At the rear of a motor's stator this part insulates and supports twelve coils of 1.12 mm wire at up to 480 V and 140 °C, and offers their 24 ends to a ring board; 5,000 a year. From the shaft axis and the stack's end face: twelve 8 mm teeth reach in to 29.25 mm; 0.25 mm slot liners stand out 3 mm; 2.5 mm locating holes lie at radius 46.6 mm, at 60°, 180° and 300°. The coils build up 2.8 mm at their inner end and 6 mm at their outer end. The board rests 11.8 mm up, with holes for 1.5 mm pins 45.8 mm out along each tooth and 3.6 mm to either side, and 2.3 mm holes at radius 46.9 mm, at 15°, 135° and 225°. The housing's bore has a radius of 50 mm, and a wall 17.5 mm up can stop the stack from creeping back.

Insulation, coil former and terminal carrier in one piece call for a moulding. Glass-filled, flame-retardant PA6 stays stiff when hot.

A ledge 3.2 mm above the stack laps the liners' ends. Over each tooth a bar 4.5 mm high, with edges rounded to 1.2 mm, spares the wire. Guards 8.5 mm high at the bore hold back the coil, which reaches 7.3 mm there.

Posts 3.8 mm thick and 9 mm high grip each pin for 4 mm. The wire wraps the next 1.5 mm and stays 1.3 mm under the board. The outer wall carries the board at 11.8 mm and is cut down to 9 mm in twelve bays, so that the ends can pass.

Three unevenly spaced pilots let the board on one way only. They end 17 mm up, 0.5 mm from the wall, as the stack's rear stop. The 2.4 mm pegs have just 0.1 mm of room, which asks for tight moulding.

The model, in build123d:

```python
"""Terminal cap. The rear cap. The winder wraps each coil end round a pin in a post. The star board lies on the wall; three unevenly spaced pilots
lead it onto the pins, and end 0.5 before the bearing wall as the stator's rear stop."""

import math
from build123d import *

SLOTS = 12
STATOR_D = 100
TOOTH_W = 8
YOKE_AT = 44
KEY_PIN_D = 3
KEY_PIN_TIP = 48
KEY_PLAY, KEY_NOTCH_AT = 0.1, KEY_PIN_TIP - 0.3
PEG_AT = 46.6
PEG_D = 2.4
PEG_L = 2.5
PEGS = 3
LINER_T = 0.25
LINER_OVER = 3
CAP_D = 97.4
CAP_LEDGE = LINER_OVER + 0.2
CAP_T = 4.5
CAP_WALL = 1.6
CAP_WALL_AT = 45.9
CAP_EDGE_R = 1.2
GUARD_AT, GUARD_T, GUARD_W, GUARD_H = 29.8, 1.5, 10.4, 8.5
TERMINAL_AT = (45.8, 3.6)
TERMINAL_D = 1.5
TERMINAL_GRIP = 4
TERMINAL_TIGHT = 0.014
TERMINAL_POST_D = 3.8
TERMINAL_POST_H = 9
TERMINAL_BAY_W = 13
BOARD_SEAT = 11.8
PILLAR_AT = 46.9
PILLAR_ANGLES = (15, 135, 225)
PILLAR_D = 3.2
PILOT_D = 2.2
PILOT_H = 5.2


def polar(r, degrees):
    return (r * math.cos(math.radians(degrees)), r * math.sin(math.radians(degrees)))


def turned(point, degrees):
    c, s = polar(1, degrees)
    return (point[0] * c - point[1] * s, point[0] * s + point[1] * c)


SLOT_ANGLE = 360 / SLOTS
PEG_PLACES = [polar(PEG_AT, 360 * (k + 0.5) / PEGS) for k in range(PEGS)]
TERMINALS = [turned((TERMINAL_AT[0], side * TERMINAL_AT[1]), SLOT_ANGLE * k) for k in range(SLOTS) for side in (1, -1)]
PILLARS = [polar(PILLAR_AT, angle) for angle in PILLAR_ANGLES]


def half_section(points, plane=Plane.XZ):
    """A closed outline of (radius, z) points, for a revolve."""
    with BuildSketch(plane) as section:
        Polygon(*points, align=None)
    return section.sketch


def rounded_outline(corners):
    """A sketch through (x, y, radius) corners."""
    with BuildSketch() as outline:
        Polygon(*[c[:2] for c in corners], align=None)
        for radius in {c[2] for c in corners if c[2]}:
            fillet([v for v in outline.vertices() if any(c[2] == radius and math.dist(c[:2], (v.X, v.Y)) < 1e-4 for c in corners)], radius)
    return outline.sketch


def notch_corners(play=KEY_PLAY):
    """The notch for the pins that key the stack in its housing, behind the tooth on +x."""
    half, out = (KEY_PIN_D + play) / 2, STATOR_D / 2 + 0.4
    return [(KEY_NOTCH_AT, -half, 0.3), (out, -half, 0.3), (out, half, 0.3), (KEY_NOTCH_AT, half, 0.3)]


def cap_body(wall_h):
    """z = 0 on the stack. Below the ledge, where the mould parts, it carries the iron's outline on between the liners; the ledge laps their ends and holds them in place."""
    side = [(GUARD_AT, -GUARD_W / 2, 0), (GUARD_AT + 0.6, -GUARD_W / 2, 0), (GUARD_AT + GUARD_T, -TOOTH_W / 2 + 0.2, 0)]
    guard, ledge = rounded_outline(side + [(x, -y, r) for x, y, r in reversed(side)]), Plane.XY.offset(CAP_LEDGE)
    bar_from, bar_l = GUARD_AT + GUARD_T / 2, YOKE_AT + 0.5 - GUARD_AT - GUARD_T / 2
    with BuildPart(mode=Mode.PRIVATE) as tooth:
        with BuildSketch(Plane.YZ.offset(bar_from)) as bar:
            half, top = TOOTH_W / 2, TOOTH_W / 2 + LINER_T
            Polygon((0.06 - half, 0), (half - 0.06, 0), (half, CAP_LEDGE), (top, CAP_LEDGE), (top - 0.02, CAP_T), (0.02 - top, CAP_T), (-top, CAP_LEDGE), (-half, CAP_LEDGE), align=None)
            fillet(bar.vertices().group_by(Axis.Y)[-1], CAP_EDGE_R)
        extrude(amount=bar_l)
        extrude(ledge * guard, GUARD_H - CAP_LEDGE, dir=(0, 0, 1), taper=1)
        extrude(ledge * guard, CAP_LEDGE, dir=(0, 0, -1), taper=1)
        with BuildSketch():
            with Locations(((GUARD_AT + GUARD_T + YOKE_AT) / 2, 0)):
                RectangleRounded(YOKE_AT - GUARD_AT - GUARD_T - 1, TOOTH_W - 2 * CAP_WALL, 1)
        extrude(amount=CAP_T - CAP_WALL, taper=2, mode=Mode.SUBTRACT)
    with BuildPart() as cap:
        # skirt behind the liners
        with BuildSketch(ledge):
            RegularPolygon(YOKE_AT + CAP_WALL, SLOTS, major_radius=False, rotation=SLOT_ANGLE / 2)
        extrude(amount=-CAP_LEDGE, taper=1)
        with BuildSketch(ledge):
            RegularPolygon(YOKE_AT, SLOTS, major_radius=False, rotation=SLOT_ANGLE / 2)
        extrude(amount=-CAP_LEDGE, taper=-1, mode=Mode.SUBTRACT)
        # flange and outer wall; the notch is shared with the front cap, which passes the key pins as the stack slides in, and is idle here
        with BuildSketch(ledge):
            Circle(CAP_D / 2)
        extrude(amount=CAP_T - CAP_LEDGE, taper=1)
        with BuildSketch(ledge):
            RegularPolygon(YOKE_AT - LINER_T, SLOTS, major_radius=False, rotation=SLOT_ANGLE / 2)
        extrude(amount=CAP_T - CAP_LEDGE, taper=-1, mode=Mode.SUBTRACT)
        extrude(ledge * rounded_outline(notch_corners(1)), CAP_T - CAP_LEDGE, dir=(0, 0, 1), mode=Mode.SUBTRACT)
        revolve(half_section([(CAP_WALL_AT, CAP_T), (CAP_WALL_AT + CAP_WALL, CAP_T), (CAP_WALL_AT + CAP_WALL - 0.12, wall_h), (CAP_WALL_AT + 0.12, wall_h)]), Axis.Z)
        with PolarLocations(0, SLOTS):
            add(tooth.part)
        # pegs into the stack
        with Locations(*PEG_PLACES):
            Cone(PEG_D / 2 + 0.4, PEG_D / 2 + 0.5, CAP_LEDGE, align=(Align.CENTER, Align.CENTER, Align.MIN))
            Cone(PEG_D / 2 - 0.15, PEG_D / 2, PEG_L, align=(Align.CENTER, Align.CENTER, Align.MAX))
    return cap.part


standing = (Align.CENTER, Align.CENTER, Align.MIN)
with BuildPart(mode=Mode.PRIVATE) as bay:
    with BuildSketch(Plane.XY.offset(TERMINAL_POST_H)):
        with Locations((TERMINAL_AT[0], 0)):
            Rectangle(2 * TERMINAL_POST_D, TERMINAL_BAY_W)
    extrude(amount=BOARD_SEAT - TERMINAL_POST_H, taper=-3)
with BuildPart() as cap:
    add(cap_body(BOARD_SEAT))
    with PolarLocations(0, SLOTS):
        add(bay.part, mode=Mode.SUBTRACT)
    with Locations(*[(*place, CAP_T) for place in TERMINALS]):
        Cone(TERMINAL_POST_D / 2, TERMINAL_POST_D / 2 - 0.1, TERMINAL_POST_H - CAP_T, align=standing)
    with Locations(*[(*place, TERMINAL_POST_H - TERMINAL_GRIP) for place in TERMINALS]):
        Cylinder((TERMINAL_D - TERMINAL_TIGHT) / 2, TERMINAL_GRIP, align=standing, mode=Mode.SUBTRACT)
    with Locations(*[(*place, CAP_T) for place in PILLARS]):
        Cone(PILLAR_D / 2, PILLAR_D / 2 - 0.12, BOARD_SEAT - CAP_T, align=standing)
    with Locations(*[(*place, BOARD_SEAT) for place in PILLARS]):
        Cone(PILOT_D / 2, PILOT_D / 2 - 0.3, PILOT_H, align=standing)

result = cap.part
```
